The shaker-incubator's plinth carries the cabinet and encloses drive, compressor and pedal gear. Origin at the floor's centre, y to the front, z up, in mm.

- Base plate, welded inside: 924 × 654, corner radius 32, z 72 to 80. A notch in its front edge, 16 wide and 25 deep at x 0, lets the pedal arm through. The feet's locknuts below it span z 28 to 39 and need a level spanner.
- Cabinet deck: rests at z 255.
- Pedal arm: 8 thick, 24 deep, at x 0, pivot at y 235, z 189. It points 33° below level at rest and 50° when pressed. The front wall stops it both ways, with up to 670 N (800 N × 135 / 162).
- Pedal shaft: 20 across, enters from −x, followed by a washer 24 across.
- Compressor with its pipe stubs: y −165 to 78, z 80 to 248, slides out towards +x.
- Condenser air: 192 × 124, front and rear, centred on x 300, z 158.
- Drain hose: 14 across, rear, x 0, z 59.
- Covers: a grille over each air opening, with M4 screws at x 195 and 405, z 83 and 233; a panel 400 × 214 on each side, centred on y 0, z 145, with M4 screws at y ±185, z 57 and 237. The plinth's wall is tapped for them; the holes are drawn 4 across.

Yearly number: 300.

The base's outline sets the plinth's: a ring of 3 mm S235 steel, 930 × 660 mm outside. One laser-cut strip is rolled round four 35 mm corners, welded at a single seam and powder-coated.

It stands from z 35 to 255. The lower edge leaves 7 mm of each locknut showing, which a level spanner can grip.

The pedal slot is 14 mm wide, 3 mm clear on each side of the arm. It runs from z 57 to 143.7, where the arm's edges cross the wall at the two ends of its swing, so the slot itself stops the pedal.

The compressor's opening is 340 mm wide and starts level with the base's top, so there is no sill to lift it over. It is open upwards, because a rail above the compressor could be only 7 mm high.

On the −x side, a 28 × 41 mm window admits the pedal shaft and its outer washer. A 340 × 136 mm service opening lies beside it.

The model, in OpenSCAD:

```openscad
// Plinth.

$fn = 96;

PLINTH_W = 930;
PLINTH_D = 660;
PLINTH_R = 35;
PLINTH_T = 3;
PLINTH_Z = 35;
BASE_Z = 72;
BASE_T = 8;
BASE_TOP = BASE_Z + BASE_T;
GRILLE_AT = [300, 158];
GRILLE_HOLES = corners(105, 75);
GRILLE_WINDOW = [192, 124];
SIDE_AT = [0, 145];
SIDE_HOLES = grid([-185, 185], [-88, 92]);
HOSE_D = 14;
HOSE_Z = 59;
DRAIN = [0, -248];
DECK_Z = 255;
PIVOT = [235, 189];
PEDAL_SWING = 17;
ARM_T = 8;
ARM_W = 24;
ARM_DROP = 33;

function grid(us, vs) = [for (v = vs, u = us) [u, v]];

function corners(u, v) = grid([-u, u], [-v, v]);

function shifted(points, by) = [for (q = points) by + q];

// The height at which the pedal arm's upper (1) or lower (-1) edge crosses y.
function arm_edge(y, side, swing) =
    let (a = ARM_DROP + swing)
    PIVOT[1] - (y - PIVOT[0]) * tan(a) + side * ARM_W / 2 / cos(a);

// Upright planes: drawn with v up, and u along x or along y.
module plane_xz(y) {
    translate([0, y, 0]) rotate([90, 0, 0]) children();
}

module plane_yz(x) {
    translate([x, 0, 0]) rotate([90, 0, 90]) children();
}

module rounded_rectangle(size, r) {
    offset(r = r) square([size[0] - 2 * r, size[1] - 2 * r], center = true);
}

module holes(d, points, reach = 10) {
    for (q = points)
        translate(q) cylinder(d = d, h = 2 * reach, center = true);
}

module windows(size, points, r = 2, reach = 10) {
    for (q = points)
        translate(q)
            linear_extrude(height = 2 * reach, center = true)
                rounded_rectangle(size, r);
}

// One strip rolled round four corners; it is drawn shut round the base before its seam is welded and dressed flush.
module wrap(w, d, r, t, z, height) {
    translate([0, 0, z])
        linear_extrude(height = height)
            difference() {
                rounded_rectangle([w, d], r);
                rounded_rectangle([w - 2 * t, d - 2 * t], r - t);
            }
}

stops = [
    arm_edge(PLINTH_D / 2, -1, PEDAL_SWING) - 0.1,
    arm_edge(PLINTH_D / 2 - PLINTH_T, 1, 0) + 0.1
];

difference() {
    wrap(PLINTH_W, PLINTH_D, PLINTH_R, PLINTH_T, PLINTH_Z, DECK_Z - PLINTH_Z);

    for (y = [-PLINTH_D / 2, PLINTH_D / 2])
        plane_xz(y) {
            windows(GRILLE_WINDOW, [GRILLE_AT]);
            holes(4, shifted(GRILLE_HOLES, GRILLE_AT));
        }

    plane_xz(-PLINTH_D / 2)
        holes(HOSE_D + 3, [[DRAIN[0], HOSE_Z]]);

    // its ends stop the pedal
    plane_xz(PLINTH_D / 2)
        windows([ARM_T + 6, stops[1] - stops[0]], [[0, (stops[0] + stops[1]) / 2]]);

    plane_yz(-PLINTH_W / 2) {
        windows([340, 136], [[0, 158]], 6);
        windows([28, 41], [PIVOT], 1.5);
    }

    // the compressor is charged and slides out here
    plane_yz(PLINTH_W / 2)
        windows([340, 2 * (DECK_Z - BASE_TOP)], [[0, DECK_Z]], 6);

    plane_yz(0)
        holes(4, shifted(SIDE_HOLES, SIDE_AT), PLINTH_W);
}
```
